- Takes the tether's pull across the stern of a small underwater vehicle and passes it to both side panels.
- Each end stands on the flange of a metal bush in its panel: flange 10 mm across, bore 4.2 mm. The two flanges face each other 316 mm apart. From the bar's end to the panel's outer face is 6 mm.
- Load: 150 N at mid-length, aft or upward, through a sheave 8 mm wide.
- The sheave, a float 90 mm long and two clamping collars slide on from one end. Their bores will be made to suit the bar, up to 12 mm.
- It must come out from between the fixed panels for service.
- Fresh and salt water, rough handling.
- 400 a year.

The load at mid-span sets the diameter. With free ends the moment is 150 × 316/4 = 11,850 N mm. An 8 mm bar would see 236 MPa, about the yield of 6061-T6. At 10 mm the section modulus is 98 mm³ and the stress 121 MPa, half of yield, with a sag of about 3 mm.

I turn it from 6061-T6 bar and anodise it against salt. It is 316 mm long and keeps one diameter throughout, so sheave, float and collars slide on from either end. Small 0.2 mm chamfers lead them on.

Each end is drilled and tapped M4, 8 mm deep, with the pilot going 3 mm further. An M4 x 12 screw from outside the panel then holds by 6 mm of thread and pulls the bar's end against the metal bush. With both screws out, the bar leaves sideways to its length, since the bar itself does not enter the panels.

CAD program (build123d, mm):

```python
"""Tow bar."""

from build123d import *

SPAN = 318  # between the side panels
ROD_THREAD = 8
TOW_D = 10
BUSH_FLANGE = (10, 1)
ROD_L = SPAN - 2 * BUSH_FLANGE[1]
ON_BASE = (Align.CENTER, Align.CENTER, Align.MIN)
d = TOW_D

with BuildPart() as part:
    Cylinder(d / 2, ROD_L, align=ON_BASE)
    chamfer(part.edges().filter_by(GeomType.CIRCLE), 0.2)
    with Locations(Plane.XY.offset(ROD_L), Plane.YX):
        Hole(2, ROD_THREAD)  # M4
        Hole(1.65, ROD_THREAD + 3)

result = part.part
```
